People carry a loaded bait boat of about 5 kg along the bank with one hand, sometimes gloved. This is what they hold.

- Load: 150 N upward, for a quick lift.
- Deck: two 5.5 mm holes, 110 mm apart athwartships.
- M5 x 16 screws come up from below, through 5 mm of plate and deck and a 1 mm washer.
- Measured from the line through the holes, a bait tub's rim lies 15 mm astern and a raised hatch edge 7 mm ahead.
- The boat's locker leaves 140 mm above the deck.
- Rain, lake water, sun; no sharp edges.
- 150 a year.

A single bent rod gives a round grip and two feet without a joint. I use 10 mm aluminium 5052-H32: it bends cold, resists fresh water and is anodised black. The 5 mm radius stays 2 mm clear of the hatch edge.

The legs stand 110 mm apart, so there are 100 mm between them; the middle 50 mm of the grip is straight, and a gloved hand also lies in the bends. The grip's axis is 50 mm above the feet, which leaves 45 mm for fingers. Bends of 30 mm radius, three times the rod, form without cracking and are kind to the hand.

Taken as a simple beam, the grip bends by 150 x 110 / 4 = 4,125 N mm. On a section modulus of 98 mm³ that is 42 MPa, about a fifth of the yield strength.

Each foot is drilled and tapped M5, 13 mm deep. The screw enters by 10 mm and pulls tight before it bottoms, and no fastener shows above deck.

CAD program (OpenSCAD, mm):

```openscad
/* Handle. */

$fn = 192;

HANDLE_SPAN = 110;
HANDLE_D = 10;
HANDLE_R = 30;
HANDLE_LEG = 20;
HANDLE_THREAD = 13;

half = HANDLE_SPAN / 2;
height = HANDLE_LEG + HANDLE_R;
eps = 0.01;

module leg() {
    translate([half, 0, 0])
        cylinder(d = HANDLE_D, h = HANDLE_LEG + eps);
}

module bend() {
    translate([half - HANDLE_R, 0, HANDLE_LEG])
        rotate([90, 0, 0])
            rotate_extrude(angle = 90)
                translate([HANDLE_R, 0])
                    circle(d = HANDLE_D);
}

module grip() {
    translate([0, 0, height])
        rotate([0, 90, 0])
            cylinder(d = HANDLE_D, h = 2 * (half - HANDLE_R + eps), center = true);
}

difference() {
    union() {
        grip();
        for (side = [0, 1])
            mirror([side, 0, 0]) {
                leg();
                bend();
            }
    }
    for (x = [-half, half])
        translate([x, 0, -eps])
            cylinder(r = 2.5, h = HANDLE_THREAD + eps);  // M5
}
```
